Pushing 0.18 mm wire by hand into a 4 mm bore, at the back of a wet tank, needs a lead-in, and the same piece must hold a felt that wipes the wire afterwards. It sits on the front end of an insulating tube, 6 mm outside; from that end, a contact block stands 33 mm in front, and from 6 mm behind it the floor of an earthed iron channel lies 8 mm under the axis and must let coolant run out, with an iron wall 12 mm to one side. The felt, 12 mm wide and 6 mm thick, is pushed down from above until it is 5 mm below the axis, right before the tube, and is changed by hand; the wire then runs at 11.5 m/s, live, up to 0.6 mm off the axis, touching only the felt. We make 300 machines a year.

One small piece has to catch the wire, hold the felt and insulate. I turn it from acetal rod and mill the felt's slot.

- The mouth is 11 mm wide and narrows at 60 degrees to a 3.5 mm throat. The tube's bore is wider, at 4 mm, so the wire's tip meets no step. The running wire keeps 1.75 - 0.6 - 0.09 = 1.06 mm clear.
- The slot is 11.7 x 5.7 mm, 0.3 mm less than the felt each way, so the felt stays put and can still be pulled out. It stops 5 mm under the axis, which leaves a floor of 4 mm in the 18 mm head.
- The socket is 5.9 mm and grips the tube over 16 mm by its own spring.
- Behind the head a 10 mm neck enters the channel, 3 mm above its floor, so coolant runs out beneath. The mouth lies 17 mm behind the contact block, which leaves room to feed the wire in.

CAD program (OpenSCAD, mm):

```openscad
// Threading funnel, drawn standing on its mouth at z = 0. z runs back along the wire;
// the tube's front end comes to z = 16, and +y is up in the machine.

$fn = 96;

head = [18, 21];  // diameter, top
neck = [10, 32];  // diameter, top
mouth = 11;
throat = 3.5;
socket = 5.9;
slot = [10, 5.7];  // bottom, height
slot_long = 11.7;
slot_r = 2.6;
slot_floor = 5;

slot_mid = slot[0] + slot[1] / 2;
cone = (mouth - throat) / 2 / tan(30);

module body() {
    rotate_extrude()
        polygon([
            [mouth / 2, 0],
            [head[0] / 2, 0],
            [head[0] / 2, head[1]],
            [neck[0] / 2, head[1]],
            [neck[0] / 2, neck[1]],
            [socket / 2, neck[1]],
            [socket / 2, slot_mid],
            [throat / 2, slot_mid],
            [throat / 2, cone]
        ]);
}

// The felt's slot: open toward +y, where the felt is pushed in, and closed at y = -slot_floor.
module nut_slot() {
    translate([0, head[0], slot_mid])
        rotate([90, 0, 0])
            linear_extrude(height = head[0] + slot_floor)
                offset(r = slot_r)
                    offset(delta = -slot_r)
                        square([slot_long, slot[1]], center = true);
}

difference() {
    body();
    nut_slot();
}
```
